This bed carries the left-right axis of a pick-and-place cell, bridging two uprights.

Datum: x along the ball screw from its drive housing's face, y from the screw's axis towards the guide, z up from the face on which housing and rail stand. The uprights' tops are at z = -7.

- Uprights, 12 mm thick, at x = -93 and 337: M5 threads at y = -32 and 66, a 5 mm dowel at y = 17.
- Drive housing, x = -62.5 to 0; end block, x = 388 to 400. Both are up to 80 mm wide from y = -23, stand on 6 mm pins and take M4 screws. The motor, 40 mm square and centred on the screw, runs on from the housing to x = -137.5, 1 mm above z = 0.
- Guide rail, 15 mm wide, at y = 34; it needs a straight shoulder.
- The carriage fills y = -16 to 60; beyond y = 17 it stays above z = 28. The guide's block, on which it rides, fills y = 17 to 51 from there down to z = 4.3.
- Carried parts sweep up to y = -26 between x = -34 and 306.
- A cover plate lies on the front at the right end; it takes M3 screws at x = 358 and 378, z = 21.

The head weighs 55 N and may sag 0.1 mm. Screw thrust reaches 400 N. An earth wire needs a thread. 18 to 28 °C. Five a year.

Sag decides the section. A flat 7 mm plate, 80 mm wide, would sink 0.58 mm under 55 N over the 430 mm between uprights. So the bed is a channel, milled in one piece from 6061.

The front wall uses the gap between carriage and carried parts: 6 mm thick, 40 mm high, from y = -23 to -17. The rear wall is 4 mm thick and stops at 26 mm, under the carriage. Sag falls to about 0.05 mm, the plain stretch by the left upright included.

A 2 mm step beside the rail is its shoulder, milled in the same clamping as the rail's seat.

The screws into the uprights lie outside the 80 mm width, so ears reach 17 mm out at each upright. There they are clear of the carried parts, and the screws stay reachable beside the slide. The left dowel has a round hole. The right one has a slot with 1 mm each way, since 430 mm between dowels cannot be matched exactly. An M4 thread takes the earth wire.

The part in OpenSCAD (millimetres):

```openscad
// X bed.

$fn = 96;
eps = 0.01;

CLEAR_M5 = 5.5;
LOCATOR_SLIP = 5.03;
LOCATOR_FLOAT = 1;  // each way, in the slot that takes the second of two dowels which stand far apart
STROKE = 300;
HOME = 44;
THREAD_L = STROKE + 2 * HOME;
SCREW_H = 21;
RAIL_W = 15;
RAIL_PITCH = 60;
RAIL_Y = 34;
DATUM_H = 2;  // height of the shoulder against which the rail is pushed
BLOCK_H = 28;
BED_T = 7;
BED_FRONT = -23;
BED_REAR = 57;
HOUSING_H = 42;
HOUSING_FIX = [for (x = [-40, -18], s = [-1, 1]) [x, s * 17.5]];
END_T = 12;
END_FIX = [for (y = [-17, 51]) [THREAD_L + END_T / 2, y]];
PIN_HOLE = 5.98;
HOUSING_PINS = [[-7, -17], [-7, 40]];
END_PINS = [for (y = [14, 34]) [THREAD_L + END_T / 2, y]];
RISER_X = 215;
X_BED_FIX = [-49, 49];
X_SHOULDER = -122;
BED_EARTH_AT = [-75, 46];
END_COVER_FIX = [for (x = [10, 30]) [THREAD_L - x, SCREW_H]];

rail_count = floor((THREAD_L - 20) / RAIL_PITCH) + 1;
rail_holes = [for (k = [0 : rail_count - 1])
    [THREAD_L / 2 + RAIL_PITCH * (k - (rail_count - 1) / 2), RAIL_Y]];

middle = (BED_FRONT + BED_REAR) / 2;
feet = [for (s = [-1, 1]) s * RISER_X - X_SHOULDER];
start = feet[0] - 22;

module holes(points, d) {
    for (p = points) translate(p) circle(d = d);
}

// Stands on the bed, between the housing and the end plate.
module wall(y0, y1, h) {
    translate([0.5, y0, -eps]) cube([THREAD_L - 1, y1 - y0, h + eps]);
}

// Points to +y from the edge of the bed at y = 0.
module ear() {
    offset(r = -9) offset(delta = 9) {
        translate([-20, -1]) square([40, 1]);
        hull() {
            translate([-10, -1]) square([20, 1]);
            for (x = [-5, 5]) translate([x, 12]) circle(r = 5);
        }
    }
}

module plate() {
    difference() {
        union() {
            translate([start, BED_FRONT])
                square([THREAD_L + END_T - start, BED_REAR - BED_FRONT]);
            for (x = feet) {  // ears over the risers, which are the two uprights
                translate([x, BED_FRONT]) rotate(180) ear();
                translate([x, BED_REAR]) ear();
            }
        }
        holes(concat(rail_holes, HOUSING_FIX, END_FIX), 4);  // M4
        holes(concat(HOUSING_PINS, END_PINS), PIN_HOLE);  // reamed
        holes([for (x = feet, y = X_BED_FIX) [x, middle + y]], CLEAR_M5);
        holes([[feet[0], middle]], LOCATOR_SLIP);
        // holds a dowel sideways only; it points at the other dowel's round hole
        hull() holes([for (s = [-1, 1]) [feet[1] + s * LOCATOR_FLOAT, middle]], LOCATOR_SLIP);
        holes([BED_EARTH_AT], 4);  // M4
    }
}

difference() {
    union() {
        translate([0, 0, -BED_T]) linear_extrude(BED_T) plate();
        wall(BED_FRONT, BED_FRONT + 6, HOUSING_H - 2);
        wall(BED_REAR - 4, BED_REAR, BLOCK_H - 2);
        wall(RAIL_Y + RAIL_W / 2, BED_REAR, DATUM_H);  // the rail's shoulder
    }
    for (p = END_COVER_FIX)  // M3
        translate([p[0], BED_FRONT - eps, p[1]])
            rotate([-90, 0, 0]) cylinder(d = 3, h = 6 + 2 * eps);
}
```
